The forearm roll of a robot is driven by a small motor through a toothed belt. This piece holds the motor in the elbow casting and keeps belt dust away from it.

Datum: the motor's axis and flange face; x points along the belt.

- Motor: 40 mm square flange with a 30 mm pilot, 2.5 high, and four M4 clearance holes on a 46 mm circle at 45°. It hangs behind the flange face.
- Casting: a flat seat in that same plane, inside a 92 mm round recess. A 60 mm hole in it lets the motor through. Two M4 threads lie at x = ±36.
- The belt pulley begins 6 mm in front of the flange face.

The motor must shift 1.5 mm each way along x to tension the belt. Peak torque is about 1.4 N m, which pulls the belt with 60 N. One per robot, 1,000 robots a year.

A round plate does both jobs: it carries the motor and covers the 60 mm hole. At 86 mm diameter it has 3 mm of room all round in the recess, twice the shift that the belt needs, and it still laps the hole by more than 11 mm when pushed to one side.

It is laser cut from 4 mm mild steel and zinc plated. The motor's screws come from behind, so the plate itself is tapped, and 4 mm gives M4 5.7 turns. It also leaves 2 mm to the pulley.

Two slots at x = ±36 allow the 1.5 mm each way. The centre hole is 30.4 mm, which leaves the motor's pilot 0.2 mm of play all round. That centres the motor only roughly, but it is enough, as the belt is tensioned by shifting the plate. A belt pull of 60 N is little for two clamped M4 screws.

The part in CadQuery (millimetres):

```python
"""J4 motor plate. It shuts the way in which the motor lies off from the belt."""

import cadquery as cq

CLEAR = {3: 3.4, 4: 4.5, 5: 5.5, 6: 6.6, 8: 9, 10: 11, 16: 18}  # ISO 273 clearance holes
WRIST_SERVO = {"pilot": 30, "circle": 46, "screw": 4}
PLATE = 4
MOTOR_PLATE_SCREWS = [(-36, 0), (36, 0)]
LOBE_BORE = 92

shape = LOBE_BORE - 6

plate = (
    cq.Workplane("XY")
    .circle(shape / 2)
    .circle((WRIST_SERVO["pilot"] + 0.4) / 2)
    .extrude(PLATE)
)

# slots for M4 along x
plate = (
    plate.faces(">Z")
    .workplane(origin=(0, 0, PLATE))
    .pushPoints(MOTOR_PLATE_SCREWS)
    .slot2D(3 + CLEAR[4], CLEAR[4])
    .cutThruAll()
)

# motor threads
plate = (
    plate.faces(">Z")
    .workplane(origin=(0, 0, PLATE))
    .polarArray(WRIST_SERVO["circle"] / 2, 45, 360, 4)
    .hole(WRIST_SERVO["screw"])
)

result = plate
```
